We need a cap for the rotating sensor head of a camera drone. It keeps knocks off a small distance sensor and has to come off for repair.

Take the turning axis as origin, z from the head's underside, y to the rear. The cap stands on a floor plate whose top is at z 1.2. The plate's outline is x ±10.6, y -9.6 to 12, with rear corners of 3.4 mm radius and ears to x ±14.5. The ears reach from y -4.8 to 7 at their root and from y -3 to 5.2 at their ends. Two posts for 1.4 mm screws stand in the ears at (±11.7, 1.1), top at z 6.6.

The sensor is 16 mm wide, reaches from z 3.6 to 14.5, and looks forward out of the head, its lenses ending at y -9.75. A front plate 19 x 13 mm, centred at z 8.5, with a hole for each of the two lenses, is to be glued over the opening, with a frame 22 x 16 mm round it. The head may stand up to 20 mm high. Make it light, since it spins up and stops constantly. 50,000 a year.

To stay light this is a thin ABS shell, mostly 1.1 mm thick, open at the bottom so that one core forms the whole inside. It tops out at z 16.6, which leaves 1 mm above the sensor under the roof.

The front is left nearly flat to take the glued frame. Its opening is 17.2 mm wide at the foot and ends at z 14.3, so the 19 x 13 mm plate laps onto the shell by about 0.9 mm at the sides and 0.7 mm at the top. It runs out at the lower edge, so the core can form it without a slide. The other top edges are rounded at 2.6 mm. The front's upright corners are sharp to end this rounding, which would otherwise run on over the front and leave a gap of up to 1.9 mm behind the frame's top edge. Inside, the side and rear edges follow at 1.5 mm, which keeps the wall at 1.1 mm. A sharp edge there would thin it to 0.5 mm, too weak for a cap that takes knocks.

The ears end lower, at z 13.2. Deep wells sink the screw heads into them, onto a 1.2 mm seat that rests on the posts. Ears that are solid from z 6.6 up would be about 3.7 mm thick beside the wells. That puts needless weight far from the axis, cools slowly and leaves sink marks. So the core rises in front of and behind each well to z 12.1, which leaves 1.1 mm in front of and behind the well and under the ear's top. Toward the inside of the cap the well's wall is about 0.85 mm thick. The roof has a small stepped opening, 7.6 mm at its widest.

Once the front plate is glued on, the lens tips stand 0.25 mm inside its holes. For repair, take out both screws, draw the cap 0.5 mm forward and only then lift it.

The part in CadQuery (millimetres):

```python
"""Cap of the sensor head. The head's underside, z 0 in the brief, lies at HEAD_Z = 89.4 here."""

import math
import cadquery as cq

WALL = 1.2
DRAFT = 0.8
TINY_CLEAR = 1.6
TINY_HEAD = 3.0
HEAD, HEAD_Z, HEAD_TOP = (10.6, -9.6, 12), 89.4, 106
EAR, EAR_TOP, EAR_SCREW, EAR_SEAT = (14.5, -4.2, 6.4), 102.6, (11.7, 1.1), 96
FACE = (22, 16, 3.6)
FACE_Z = 97.9


def slope(angle):
    return math.tan(math.radians(angle))


def head_block(z0, z1, inset=0):
    """Its front corners are sharp, so that the rounding of the top edges ends there and the front stays flat."""
    half, front, back = HEAD
    plan = (
        cq.Sketch()
        .rect(2 * (half - inset), back - front - 2 * inset)
        .vertices(">Y")
        .fillet(3.4 - inset)
    )
    return (
        cq.Workplane("XY", origin=(0, (front + back) / 2, z0))
        .placeSketch(plan)
        .extrude(z1 - z0, taper=DRAFT)
        .faces(">Z")
        .edges("not <Y")
        .fillet(2.6 - inset)
    )


def ears(root, z0, z1, r, inset, draft=DRAFT):
    """Both ears in one block. Their slanted sides run inward as far as x = root."""
    out, start, end = EAR
    tip = (end - start) / 2 - 1.2
    lean = math.atan2(1.8, out - HEAD[0])
    wide = tip + (out - root) * math.tan(lean)

    # corners of the plan, moved inward by inset
    x0, y0 = root - inset * math.tan(lean / 2), wide - inset
    x1, y1 = out - inset, tip - inset * math.tan((math.pi / 2 - lean) / 2)
    points = [(x0, -y0), (x1, -y1), (x1, y1), (x0, y0), (-x0, y0), (-x1, y1), (-x1, -y1), (-x0, -y0)]

    plan = cq.Sketch().polygon(points + points[:1]).vertices("<X or >X").fillet(r - inset)
    return (
        cq.Workplane("XY", origin=(0, (start + end) / 2, z0))
        .placeSketch(plan)
        .extrude(z1 - z0, taper=draft)
    )


def cones(spots, d, z0, z1, draft=0.6):
    """Round bosses or holes, d across at z0, that narrow toward z1."""
    high = abs(z1 - z0)
    cone = cq.Solid.makeCone(
        d / 2, d / 2 - high * slope(draft), high, cq.Vector(0, 0, 0), cq.Vector(0, 0, z1 - z0)
    )
    return (
        cq.Workplane("XY", origin=(0, 0, z0))
        .pushPoints(spots)
        .eachpoint(lambda loc: cone.moved(loc), True)
    )


EAR_SCREWS = [EAR_SCREW, (-EAR_SCREW[0], EAR_SCREW[1])]


def head_room(inset=1.1):
    """The core's shape. In the ears it rises in front of and behind the screw wells."""
    ear_room = ears(HEAD[0], HEAD_Z, EAR_TOP - inset, 2, inset).cut(
        cones(EAR_SCREWS, TINY_HEAD + 2 * inset, EAR_TOP, EAR_SEAT)
    )
    return head_block(HEAD_Z, HEAD_TOP - inset, inset).union(ear_room)


def head_notch():
    return (
        cq.Workplane("XY", origin=(0, HEAD[1] - 1.5, HEAD_Z))
        .rect(FACE[0] - 4.8, 7)
        .extrude(FACE_Z + FACE[1] / 2 - 2.2 - HEAD_Z, taper=DRAFT)
    )


floor = HEAD_Z + WALL
top = cq.Workplane("XY", origin=(0, 0, HEAD_TOP))

cover = (
    head_block(floor, HEAD_TOP)
    # the ears start well inside the head
    .union(ears(6.7, floor, EAR_TOP, 0.6, 0.02, DRAFT + 0.1))
    .cut(head_room())
    .cut(head_notch())
    .cut(cones(EAR_SCREWS, TINY_HEAD + 0.1, HEAD_TOP, EAR_SEAT + WALL))
    .cut(
        cq.Workplane("XY", origin=(0, 0, EAR_SEAT))
        .pushPoints(EAR_SCREWS)
        .circle(TINY_CLEAR / 2)
        .extrude(EAR_TOP - EAR_SEAT)
    )
    .cut(top.rect(7.6, 3.2).extrude(-2))
    .cut(top.rect(4.4, 5.4).extrude(-2))
)

result = cover
```
